A wheelchair's backrest needs a frame that rises from a 30 x 30 mm steel cross beam, whose centre is the recline axis and the datum, so the beam's top face lies 15 mm up. A flat sheet that backs the foam lies against the beam's front face and reaches 489 mm up; two headrest guides, 18 mm across and 100 mm apart, stand upright from 440 to 490 mm, and a rear cover is fixed at 90 and 330 mm up, 250 mm apart, by M4 rivet nuts that need 6 mm holes. The rider leans back with 830 N at 240 mm and 200 N at 565 mm, sometimes mostly on one side, and 300 are needed a year.

One tube bent into a hoop gives both uprights and the top bar without corner joints. At 30 mm outside diameter it is as deep as the beam, so the backing sheet lies flat on both.

The loads make 295 N m at the feet, or 148 N m in each upright. A 2 mm wall has a section modulus of 1,155 mm³, so that is 128 MPa. With all the load on one side it doubles to 256 MPa, beyond S235, so the tube is S355.

The uprights stand 250 mm apart, where the cover's fixings are, and the top bar's centre is 460 mm up. The corners are bent at R60, twice the diameter. Two 18.3 mm holes go right through the top bar, so each guide can be welded to both walls. The four 6 mm holes pierce the rear wall only.

The model, in CadQuery:

```python
"""Back hoop, about the recline axis: x up the back, y to the rider's right, z forward."""

import cadquery as cq

SIDES = (1, -1)  # right, left
BOSS_HOLE = 23 / 32 * 25.4
BACK_BEAM, BACK_TUBE, BACK_WALL, BACK_LEG_Y, BACK_TOP = 30, 30, 2, 125, 460
BACK_PLATE_Z = BACK_BEAM / 2
SHELL_SCREWS_X = (90, 330)
RIVET_NUT = (6, 4, 10.5)
HEAD_ROD_Y = 50

BACK_TUBE_Z = BACK_PLATE_Z - BACK_TUBE / 2
BACK_HOOP_R, SHELL_Z = 60, BACK_PLATE_Z - BACK_TUBE
SHELL_SCREWS = [(x, s * BACK_LEG_Y) for x in SHELL_SCREWS_X for s in SIDES]

path = (
    cq.Workplane("XY", origin=(0, 0, BACK_TUBE_Z))
    .moveTo(BACK_BEAM / 2, BACK_LEG_Y)
    .lineTo(BACK_TOP - BACK_HOOP_R, BACK_LEG_Y)
    .tangentArcPoint((BACK_TOP, BACK_LEG_Y - BACK_HOOP_R), relative=False)
    .lineTo(BACK_TOP, -BACK_LEG_Y + BACK_HOOP_R)
    .tangentArcPoint((BACK_TOP - BACK_HOOP_R, -BACK_LEG_Y), relative=False)
    .lineTo(BACK_BEAM / 2, -BACK_LEG_Y)
    .wire()
)
hoop = (
    cq.Workplane("YZ", origin=(BACK_BEAM / 2, BACK_LEG_Y, BACK_TUBE_Z))
    .circle(BACK_TUBE / 2)
    .circle(BACK_TUBE / 2 - BACK_WALL)
    .sweep(path)
)

shell_holes = (
    cq.Workplane("XY", origin=(0, 0, SHELL_Z))
    .pushPoints(SHELL_SCREWS)
    .circle(RIVET_NUT[0] / 2)
    .extrude(5, both=True)
)
head_rod_holes = (
    cq.Workplane("YZ", origin=(BACK_TOP, 0, BACK_TUBE_Z))
    .pushPoints([(s * HEAD_ROD_Y, 0) for s in SIDES])
    .circle(BOSS_HOLE / 2)
    .extrude(BACK_TUBE / 2 + 2, both=True)
)

result = hoop.cut(shell_holes).cut(head_rod_holes)
```
